Four legs hold a toy quadcopter's belly camera off the grass, which makes 200,000 legs a year. Measured from the aircraft's vertical axis outward along the leg, and up from the ground, the shell offers a flat pad at 115 mm height, from 50 to 91 mm out and 17 mm wide. It has holes for 2 mm tapping screws at 62 and 82 mm and a 3.2 mm locating hole at 72 mm. For stability the foot must touch down between 130 and 170 mm out. A hard landing pushes up with 8 N near the foot's outer edge. Owners replace broken legs themselves, outdoors if need be.

Landing on a splayed leg is a bending load, and a leg that gives a little protects the shell. Polypropylene does that without cracking.

The leg is a channel with walls of about 1.1 mm, open at the back. Between the flutes the front is about 2 mm thick, and a raised band at the root brings the sides to as much as 2.8 mm, which sets the cooling time. The leg is 13 to 14 mm wide at its back edge, 16 mm across the band, and deepens toward the root, because the lever to the foot grows there. With 8 N at the foot the side walls alone see about 3 MPa. The foot widens to 21 mm.

A 1.8 mm top plate lies on the pad with two screws from below. The load prises the plate about its outer edge, which puts about 17 N on the inner screw. A peg between the screws locates the leg while they are driven.

The open channel lets one core form the inside from below, and the sprue mark on the peg vanishes into the shell. The flutes on the front are styling.

The part in CadQuery (millimetres):

```python
"""Leg."""

import math
import cadquery as cq

CORE_DRAFT = 0.6  # degrees, on the sides of the raised band
CLEARANCE = 2.3
LEG_TOP = 115
LEG_PLATE = 1.8
LEG_ROWS = [(0, 161.5, 9.6, 4, 0.05), (7, 160.5, 9.1, 3.8, 0.05), (13, 157, 8.3, 3, 0.05), (20, 151, 7.2, 1.8, 0.1), (32, 143.5, 6.1, 1, 0.7), (46, 137.8, 6, 0.8, 0.9),
            (61, 131.2, 6, 0.8, 0.9), (74, 124, 6, 0.8, 1), (87, 115.3, 6, 0.8, 1), (101, 105, 6, 0.8, 1.1), (LEG_TOP, 91.5, 6, 0.8, 1.2)]
LEG_BACK = [(134.5, 0), (134, 13), (131.5, 25), (122.3, 42.3), (106.8, 64.4), (92.5, 80.5), (78.7, 90.2), (61, 98.4)]
LEG_HEEL = [(54, 105), (52, LEG_TOP)]
LEG_BAND = [(98, 72), (96, 81), (87, 90), (68, 101), (63, LEG_TOP - 0.5), (45, LEG_TOP - 0.5), (45, 72)]
LEG_SCREWS, LEG_PEG, LEG_WALL = [62, 82], 72, 1.1


def tan(degrees):
    return math.tan(math.radians(degrees))


def about_x(half):
    """A whole outline from its half at +y."""
    return half + [(x, -y) for x, y in reversed(half) if y]


def leg_body(depth=0):
    """The leg before its back is cut, or the channel that lies depth under its skin."""
    sections = []
    for k, (z, face, half, crown, flute) in enumerate(LEG_ROWS):
        a, b = LEG_ROWS[max(k - 1, 0)], LEG_ROWS[min(k + 1, len(LEG_ROWS) - 1)]
        slant = math.hypot(1, (a[1] - b[1]) / (a[0] - b[0]))
        if depth:
            front = face - 0.1 * crown - (flute + depth) * slant
            points = [(front, 0.3 * half), (front - 0.9 * crown, half - 0.8 - depth), (front - crown - 5 * slant, half - 0.1 - depth), (face - 56, half + 2.2 - depth)]
            if k == 0:
                z -= 1
        else:
            points = [(face - crown * share**2 - flute * groove * slant, share * (half - 0.8)) for share, groove in ((0.16, 0), (0.3, 1), (0.48, 1), (0.62, 0), (0.86, 0))]
            points += [(face - crown - slant, half - 0.8), (face - crown - 4 * slant, half - 0.6), (face - crown - 4.6 * slant, half), (face - 55, half + 2.2)]
        sections.append(cq.Wire.makePolygon([cq.Vector(x, y, z) for x, y in about_x(points)], close=True))
    body = cq.Workplane(obj=cq.Solid.makeLoft(sections))
    if depth:
        top = LEG_TOP - LEG_PLATE * depth / LEG_WALL
        body = body.cut(cq.Workplane("XY", origin=(0, 0, top)).box(400, 100, 50, centered=(True, True, False)))
    return body


def behind_leg():
    """What lies under the leg's back edge."""
    return (
        cq.Workplane("XZ")
        .spline(LEG_BACK)
        .lineTo(*LEG_HEEL[0])
        .lineTo(*LEG_HEEL[1])
        .lineTo(LEG_HEEL[1][0], 140)
        .lineTo(20, 140)
        .lineTo(20, -30)
        .lineTo(LEG_BACK[0][0], -30)
        .close()
        .extrude(30, both=True)
    )


def leg_band():
    """The raised band, its sides drafted toward the top."""
    top, root = 7.9, 7.9 + LEG_TOP * tan(CORE_DRAFT)
    sides = cq.Workplane("YZ").polyline([(-root, 0), (root, 0), (top, LEG_TOP), (-top, LEG_TOP)]).close().extrude(200)
    return cq.Workplane("XZ").polyline(LEG_BAND).close().extrude(20, both=True).intersect(sides)


def leg_skin():
    """The leg's body with the raised band at its root and its locating peg."""
    peg = cq.Solid.makeCone(1.5 + 3 * tan(3), 1.5, 3, cq.Vector(LEG_PEG, 0, LEG_TOP - 1), cq.Vector(0, 0, 1))
    return leg_body().union(leg_band()).union(cq.Workplane(obj=peg))


def make_leg():
    holes = (
        cq.Workplane("XY", origin=(0, 0, LEG_TOP - 3))
        .pushPoints([(x, 0) for x in LEG_SCREWS])
        .circle(CLEARANCE / 2)
        .extrude(4)
    )
    return leg_skin().cut(leg_body(LEG_WALL)).cut(behind_leg()).cut(holes)


result = make_leg()
```
